- Joins a suction tool's stem to a robot's flange, always in the same position.
- Datum: the flange's face, z = 0, tool side positive. Angles run anticlockwise as seen from the arm.
- Flange: ISO 9409-1-50-4-M6, 63 mm across, with a 31.5 mm recess 6.2 mm deep and four M6 threads on a 50 mm circle at 45°. A 6 mm pin stands 4 mm out of it, at 0° on that circle.
- Stem: a 16 mm round rod on the axis with an M6 thread in its end. A 2.5 mm dowel stands 3 mm out of that end, 5.5 mm off the axis at 215°.
- The rod's M6 cap screw comes from the flange side; its head is 10 mm across and 6 mm high.
- Load: up to 21 N at cups about 165 mm away, plus the arm's swings.
- Operators change tools by hand.
- One per arm, 1,000 a year.

The plate needs two true centres, one for the flange and one for the rod, so it is turned from 6061-T6 bar and then drilled, and the pin's slot is milled.

It is a 63 mm disc, 7 mm thick. A 31.46 mm pilot enters the flange's recess by 5.8 mm. The pin stands out only 4 mm, so the pilot centres the tool before the pin meets its slot, and the operator then just turns the tool until it drops home. The slot is radial: it fixes the angle and leaves centring to the pilot.

The pilot is hollow, 11 mm inside, and hides the rod's screw head. The head rests at z = 0 and rises 6 mm, which still fits the 6.2 mm recess.

On the other side a recess 1 mm deep centres the rod, and a reamed hole takes its dowel, so the cups keep their angle even if the one screw loosens. 6 mm of metal stays under the screw head.

The model, in FreeCAD:

```python
"""Tool plate. Here the flange's face lies at z = -113 and the tool side is negative; angles are unchanged."""

import math
import FreeCAD as App
import Part
from FreeCAD import Vector

FIT = 0.04  # play of the pilot in the flange, and of the pin across its slot; the rod has twice that in its recess
SNUG = 0.02  # play of the rod's dowel in its reamed hole
BREAK = 0.5  # chamfer of the pilot, of the slot's mouth and of the outer edges
CLEAR = {2: 2.4, 2.5: 2.9, 3: 3.4, 4: 4.5, 5: 5.5, 6: 6.6, 8: 9}
TOOL_FACE = -113
ISO_D = 63
ISO_PCD = 50
ISO_M = 6
ISO_RECESS = 31.5
ISO_PIN = 6
PIN_OUT = 4
PILOT, PIN_SLOT = 5.8, 2  # the tool plate's pilot finds the recess before the pin finds its radial slot
PLATE_T = 7
ROD_D = 16
ROD_L = 85
ROD_M = 6
ROD_SEAT, ROD_PIN, ROD_PIN_L, ROD_PIN_R = 1, 2.5, 6, 5.5  # a recess centres each end of the rod, and a dowel clocks it
ROD_PIN_SLIP = (ROD_PIN + SNUG, ROD_PIN_L / 2 + 0.5)
PLATE_FACE = TOOL_FACE - PLATE_T
BAR_TOP = PLATE_FACE - ROD_L
ROD_ENDS = (BAR_TOP - ROD_SEAT, PLATE_FACE + ROD_SEAT)
CUPS_ANGLE = 125


def polar(r, angle, z=0):
    return Vector(r * math.cos(math.radians(angle)), r * math.sin(math.radians(angle)), z)


def broken(corners):
    """The outline through corners (r, z); a third number is that corner's chamfer."""
    points = []
    for k, (r, z, *size) in enumerate(corners):
        for other in (corners[k - 1], corners[(k + 1) % len(corners)]) if size else ():
            share = size[0] / math.dist((r, z), other[:2])
            points.append((r + (other[0] - r) * share, z + (other[1] - z) * share))
        points += [] if size else [(r, z)]
    return points


def half_section(corners):
    points = [Vector(r, 0, z) for r, z in broken(corners)]
    return Part.Face(Part.makePolygon(points + points[:1]))


def ring_of(d, count, z, start=0):
    """Places on a bolt circle."""
    return [polar(d / 2, start + 360 * k / count, z) for k in range(count)]


def drill(shape, places, d, depth):
    """Holes that enter from below."""
    return shape.cut([Part.makeCylinder(d / 2, depth, place) for place in places])


PLATE_PIN = Vector(ISO_PCD / 2, 0, TOOL_FACE)


def iso_screws(z):
    return ring_of(ISO_PCD, 4, z, 45)


def tool_plate_section():
    pilot, r, top = (ISO_RECESS - FIT) / 2, ISO_D / 2, TOOL_FACE + PILOT
    return [(CLEAR[ROD_M] / 2, ROD_ENDS[1]), (ROD_D / 2 + FIT, ROD_ENDS[1]), (ROD_D / 2 + FIT, PLATE_FACE, 0.3), (r, PLATE_FACE, BREAK), (r, TOOL_FACE, BREAK),
            (pilot, TOOL_FACE), (pilot, top, BREAK), (5.5, top), (5.5, TOOL_FACE), (CLEAR[ROD_M] / 2, TOOL_FACE)]


def rod_pin(z, turn=CUPS_ANGLE):
    """The dowel at an end of the rod, 90 degrees from the line of the cups."""
    return ring_of(2 * ROD_PIN_R, 1, z, turn + 90)


def ream(shape, places, d, depth):
    drilled, deeper = round(d - 0.2, 1), depth + 0.4
    shape = drill(shape, places, d, depth)
    return drill(shape, places, drilled, deeper)


def slot_face(centre, length, width):
    """A slot along x; length is between the centres of its ends."""
    x, r = length / 2, width / 2
    a, b = centre + Vector(-x, -r, 0), centre + Vector(x, -r, 0)
    c, d = centre + Vector(x, r, 0), centre + Vector(-x, r, 0)
    return Part.Face(Part.Wire([
        Part.LineSegment(a, b).toShape(),
        Part.Arc(b, centre + Vector(x + r, 0, 0), c).toShape(),
        Part.LineSegment(c, d).toShape(),
        Part.Arc(d, centre + Vector(-x - r, 0, 0), a).toShape(),
    ]))


plate = half_section(tool_plate_section()).revolve(Vector(0, 0, 0), Vector(0, 0, 1), 360)
plate = drill(plate, iso_screws(PLATE_FACE), CLEAR[ISO_M], PLATE_T)
plate = plate.cut(slot_face(PLATE_PIN, PIN_SLOT, ISO_PIN + FIT).extrude(Vector(0, 0, -PIN_OUT - 0.5)))
mouth = [e for e in plate.Edges
         if abs(e.CenterOfMass.z - TOOL_FACE) < 1e-4 and e.CenterOfMass.distanceToPoint(PLATE_PIN) < ISO_PIN]
plate = plate.makeChamfer(BREAK, mouth)
plate = ream(plate, rod_pin(ROD_ENDS[1]), *ROD_PIN_SLIP)

result = plate
Part.show(result)
```
